- Holds one screw clamp of a transformer and plugs into its coil former. Neighbours stand at 7.5 mm pitch, up to 230 V apart.
- Datum: top of the former's carrier, at the back of its pocket; y outward, z up.
- Pocket: 6.2 wide, y 0 to 3.5, open below at z -10.4, 0.6° draft. Carrier front: y 5.
- Brass bar, 3.2 x 1.5 mm: back face y 7.7, top face z 4.3; barbed wings 5.4 mm wide, pressed in from below.
- Clamp axis y 15. Steel cage 5.3 x 6 mm, body between z -1.5 and 9.65 over its 3.5 mm travel; it must not turn.
- M3 screw from above: head 4.6 x 1.8 mm, underside z 11.3. It must stay captive.
- A front cover and a marker tag snap on.
- Loads: 80 N driver push, 0.5 Nm, 60 N wire pull.
- 40 °C air above a hot coil.
- 180,000 a year.

The pitch allows 7.4 mm of width, which leaves walls of about 0.8 mm beside the cage. Walls that thin, with live metal inside, call for PA6-GF30 V0, injection moulded and parted down the middle, with cores from above, below and the front.

A foot enters the pocket and a leg stands outside the carrier. They pinch its front wall 0.1 mm tight, and a 0.55 mm barb snaps beneath it. The driver pushes 10 mm outside that wall; foot and leg resist this over 10.4 mm of height, with about 80 N.

The screw's head rests on a shoulder round a 3.4 mm hole. About 4 mm² of contact carries the 80 N at 20 MPa. Behind the head stands a hook on an arm 0.8 mm thick and 7.3 mm long. It reaches 0.5 mm over the head and strains 1.5 x 0.8 x 0.5 / 7.3² = 1.1% as the head snaps past.

A 0.8 mm lip laps inside the cover and lengthens the path between poles.

The part in CadQuery (millimetres):

```python
"""Terminal housing."""

from math import radians, tan
import cadquery as cq

DRAFT = 0.6
PLAY = 0.1
RAIL_D = 5
RAIL_H = 10.4
POCKET_W, POCKET_D = 6.2, 3.5
TERM_W, TERM_D, TERM_H = 7.4, 27, 15
LEG_Y, LEG_Z = 5.2, -12
SEAM_BACK, SEAM_FRONT, SEAM_LOW, SEAM_HIGH = 11, 23.5, -2.4, 7.5
LAP, LAP_W = 0.8, 6.55  # the housing laps inside the cover, for creepage from pole to pole
ENTRY_Z = -0.7
WELL_W, PRY_W, PRY_D, PIP_D = 5, 4.4, 1.4, 2
TAG_Y = 21.2
TAG_Z = 11.3
CLIP_W = 3
CLIP_D = 2.6
CLIP_L = 3.2
CLAMP_Y, CLAMP_TRAVEL = 15, 3.5  # takes 0.5 to 4 mm2 (gauges A4 and B4, IEC 60947-1), tightened to 0.5 Nm
CAGE_T = 0.8
CAGE_L = 6
CAGE_MOUTH = 3.7
LEAF_GAP = 0.25
SHAFT_W = 5.75
BAR_T = 1.5
BAR_Y = 7.7
WING_W = 5
WING_H = 4.5
WING_Z = -4.3
FORK_W = 4.4
FORK_T = 2
FORK_Z = -4.6
TENON_W, TENON_Y, TENON_Z = 5.4, 22, 5
BARB = 0.55  # of the housing's foot, the cover's fork and the tag's clip
GRIP = 0.1  # interference of the housing on the carrier
SCREW_D = 3
SCREW_L = 7
HEAD_D = 4.6
HEAD_H = 1.8
HOOK_W, HOOK_Y, HOOK_ROOT, HOOK_SLIT = 1.8, 11, 6, 1  # keeps the screw captive, and springs aside if it is forced past open
HOOK_CATCH, HOOK_R, HOOK_LAND, HOOK_LEAD = 0.5, 0.8, 0.5, 30
CAGE_Z = ENTRY_Z - CAGE_T
BAR_Z = ENTRY_Z + CLAMP_TRAVEL
CAGE_ROOF = CAGE_T + CLAMP_TRAVEL + BAR_T
CAGE_H = CAGE_ROOF + 2 * CAGE_T + LEAF_GAP
HEAD_Z = BAR_Z + BAR_T + SCREW_L
HOOK_TIP, HOOK_Z = CLAMP_Y - HEAD_D / 2 + HOOK_CATCH, HEAD_Z + HEAD_H + 2 * PLAY
SHAFT_Z, SHAFT_TOP = SEAM_LOW - LAP - PLAY, CAGE_Z + CAGE_H + CLAMP_TRAVEL + 0.5
THROAT_Y, THROAT_TOP = CLAMP_Y + CAGE_L / 2 + 0.3, SEAM_HIGH - 1.2
FROM_Y = (True, False, False)


def round_at(wire, radius, *corners):
    vertices = [min(wire.Vertices(), key=lambda v: (v.Center() - cq.Vector(0, *corner)).Length) for corner in corners]
    return wire.fillet2D(radius, vertices)


def core_pin(width, y0, y1, z0, z1, front_width=None):
    """A drafted pocket that is open at z0 and ends at z1."""
    back, front = width / 2, (front_width or width) / 2
    return (
        cq.Workplane("XY", origin=(0, 0, z0))
        .polyline([(-back, y0), (back, y0), (front, y1), (-front, y1)])
        .close()
        .extrude(z1 - z0, taper=DRAFT)
    )


def housing_wells():
    """What opens in the top of a terminal housing."""
    # the screw's head stands on the floor of this bore, which takes the driver's push
    bore = (
        cq.Workplane("XY", origin=(0, CLAMP_Y, TERM_H))
        .circle(HEAD_D / 2 + 0.12)
        .extrude(HEAD_Z - TERM_H, taper=DRAFT)
    )
    screw = (
        cq.Workplane("XY", origin=(0, CLAMP_Y, HEAD_Z))
        .circle(SCREW_D / 2 + 0.2)
        .extrude(SHAFT_TOP - HEAD_Z, taper=DRAFT)
    )
    return (
        bore.union(screw)
        .union(core_pin(HOOK_W + 2 * HOOK_SLIT, HOOK_Y - HOOK_SLIT, HOOK_TIP + PLAY, TERM_H, HOOK_ROOT))  # room for the hook to spring
        .union(core_pin(WELL_W, 1.2, 9.1, TERM_H, BAR_Z + BAR_T))  # lets a test probe reach the bar
        .union(core_pin(WELL_W, 1.2, BAR_Y, TERM_H, 1.3))  # coring over the foot
        .union(core_pin(WELL_W, LEG_Y + 0.8, BAR_Y + 0.5, TERM_H, FORK_Z - FORK_T - 0.05))  # ledge for the fork
        .union(core_pin(CLIP_W + 0.4, TAG_Y - CLIP_D / 2 - 0.2, TAG_Y + CLIP_D / 2 + 0.2, TERM_H, THROAT_TOP - PLAY))  # for the tag
        .union(core_pin(PRY_W, SEAM_FRONT + 0.3, SEAM_FRONT + 0.3 + PRY_D, TERM_H, SEAM_HIGH - PLAY))  # slot for prising the tag off
    )


def hook_window():
    """Carries the cage shaft's back wall on up to the underside of the screw's hook"""
    return core_pin(HOOK_W + 0.5, 2 * CLAMP_Y - THROAT_Y, CLAMP_Y - 1, SHAFT_Z, HOOK_Z)


def housing_mortise():
    """Takes the cover's tenon"""
    return cq.Workplane("XY", origin=(0, TENON_Y - 0.3, TENON_Z - PLAY)).box(
        TENON_W + 0.2, TERM_D, THROAT_TOP - TENON_Z + PLAY, centered=FROM_Y
    )


def seam_lap(play, bottom):
    back, front, low = SEAM_BACK + LAP + play, THROAT_Y + 2 + play, SEAM_LOW - LAP - play
    return (
        cq.Workplane("YZ")
        .polyline([(SEAM_BACK - LAP, bottom), (back, bottom), (back, low), (front, low), (front, 0), (SEAM_BACK - LAP, 0)])
        .close()
        .extrude((LAP_W + play) / 2, both=True)
    )


brow, chin = (TAG_Y - 2.5, TAG_Z + 2.5), (TAG_Y + 2.5, TAG_Z - 2.5)
shoulder = (TERM_D - 0.2, chin[1] - 0.2)
lean = RAIL_H * tan(radians(DRAFT))
toe, catch, jaw = POCKET_D - lean, -RAIL_H, RAIL_D - GRIP

rib = (
    cq.Workplane("XZ")
    .polyline([(0, 0.5), (0, -7), (0.15, -7), (0.45, -5), (0.5, 0.5)])
    .close()
    .revolve(360, (0, 0), (0, 1))
)

# the screw's head snaps past it; its round nose lets the driver's blade by
hook_l = HOOK_TIP - HOOK_Y + (HOOK_Z - HOOK_ROOT) * tan(radians(DRAFT))
hook = (
    cq.Workplane("XY", origin=(0, HOOK_Y, HOOK_ROOT))
    .moveTo(-HOOK_W / 2, 0)
    .hLine(HOOK_W)
    .vLine(hook_l - HOOK_R)
    .tangentArcPoint((-HOOK_R, HOOK_R))
    .hLine(2 * HOOK_R - HOOK_W)
    .tangentArcPoint((-HOOK_R, -HOOK_R))
    .close()
    .extrude(TERM_H - HOOK_ROOT, taper=DRAFT)
)
lead_in = (
    cq.Workplane("YZ", origin=(0, HOOK_TIP, HOOK_Z + HOOK_LAND))
    .polyline([(0, 0), (0, 2), (-2 * tan(radians(HOOK_LEAD)), 2)])
    .close()
    .extrude(HOOK_W, both=True)
)
hook = hook.cut(lead_in)

# leg and foot pinch the carrier's drafted front wall
outline = [
    (0, 0), (jaw - lean, 0), (jaw, catch), (LEG_Y, LEG_Z), (SEAM_BACK, LEG_Z), (SEAM_BACK, SEAM_LOW),
    (SEAM_FRONT, SEAM_LOW), (SEAM_FRONT, SEAM_HIGH), (shoulder[0], SEAM_HIGH), shoulder, chin, brow,
    (brow[0], TERM_H), (0, TERM_H),
]
side = cq.Wire.makePolygon([cq.Vector(0, y, z) for y, z in outline], close=True)
side = round_at(side, 0.9, shoulder, (brow[0], TERM_H), (SEAM_BACK, SEAM_LOW), (SEAM_FRONT, SEAM_HIGH))
flank = side.offset2D(-TERM_W / 2 * tan(radians(DRAFT)), "intersection")[0].translate(cq.Vector(TERM_W / 2, 0, 0))
housing = cq.Workplane(obj=cq.Solid.makeLoft([side, flank], True)).mirror("YZ", union=True)
housing = housing.union(seam_lap(0, LEG_Z + 0.3))

# foot, whose sloping barb snaps under that wall and draws it home
foot = (
    cq.Workplane("YZ")
    .polyline([
        (0, 0.5), (toe - 1.4, catch), (toe - 1.4, catch - 2), (toe - 0.4, catch - 2), (toe + BARB, catch - 0.4),
        (toe + BARB, catch - PLAY), (toe, catch), (POCKET_D, 0), (POCKET_D, 0.5),
    ])
    .close()
    .extrude(POCKET_W / 2 - 0.22, both=True)
)
housing = housing.union(foot)

# crush ribs
rib_x = (POCKET_W + 2 * GRIP - 1) / 2
for x in (-rib_x, rib_x):
    housing = housing.union(rib.translate((x, POCKET_D - 1, 0)))

# side recesses
recesses = (
    cq.Workplane("XY", origin=(0, SEAM_BACK + 0.5, TERM_H - 2.2))
    .rarray(TERM_W, 1, 2, 1)
    .box(0.9, 10, 3, centered=FROM_Y)
)
housing = housing.cut(recesses)

# pip on the back
pip = (
    cq.Workplane("XZ", origin=(0, PLAY, TERM_H / 2))
    .slot2D(2 * PIP_D, PIP_D, 90)
    .extrude(0.25, taper=60)
)
housing = housing.union(pip)

housing = housing.cut(housing_wells()).union(hook)
housing = (
    housing.cut(housing_mortise())
    .cut(hook_window())
    .cut(core_pin(SHAFT_W - PLAY, BAR_Y - 0.2, BAR_Y + BAR_T + 0.2, LEG_Z, WING_Z - 0.2))  # way in for the wings
    .cut(core_pin(WING_W + PLAY, BAR_Y - 0.05, BAR_Y + BAR_T + 0.05, FORK_Z, WING_Z + WING_H))  # their seat
    .cut(core_pin(FORK_W + 0.25, BAR_Y - 0.2, CLAMP_Y, LEG_Z, WING_Z - 0.2))  # fork passage
    .cut(core_pin(CAGE_MOUTH, BAR_Y - 0.2, CLAMP_Y, FORK_Z, BAR_Z + BAR_T + 0.3))  # bar passage
    .cut(core_pin(SHAFT_W, 2 * CLAMP_Y - THROAT_Y, THROAT_Y, SHAFT_Z, SHAFT_TOP))  # cage shaft
    .cut(core_pin(CLIP_W + 0.4, THROAT_Y - 1, TAG_Y - 1, THROAT_TOP - 1, TAG_Z - CLIP_L + 0.2))  # the tag's catch
    .cut(core_pin(CAGE_MOUTH + PLAY, THROAT_Y - 1, TERM_D, SHAFT_Z, THROAT_TOP))  # throat
    .cut(core_pin(CAGE_MOUTH, THROAT_Y + 0.4, THROAT_Y + 1.8, SHAFT_Z, TENON_Z - 0.9, SHAFT_W - 0.2))  # its funnel
    .cut(core_pin(SHAFT_W - 0.2, THROAT_Y + 1.6, TERM_D, SHAFT_Z, TENON_Z - 0.9))  # room for a ferrule's collar
)

# way in for the cage
cage_way = cq.Workplane("XY", origin=(0, 2 * CLAMP_Y - THROAT_Y, SHAFT_Z + LEG_Z)).box(
    SHAFT_W, CAGE_L, -LEG_Z, centered=FROM_Y
)
housing = housing.cut(cage_way)

result = housing
```
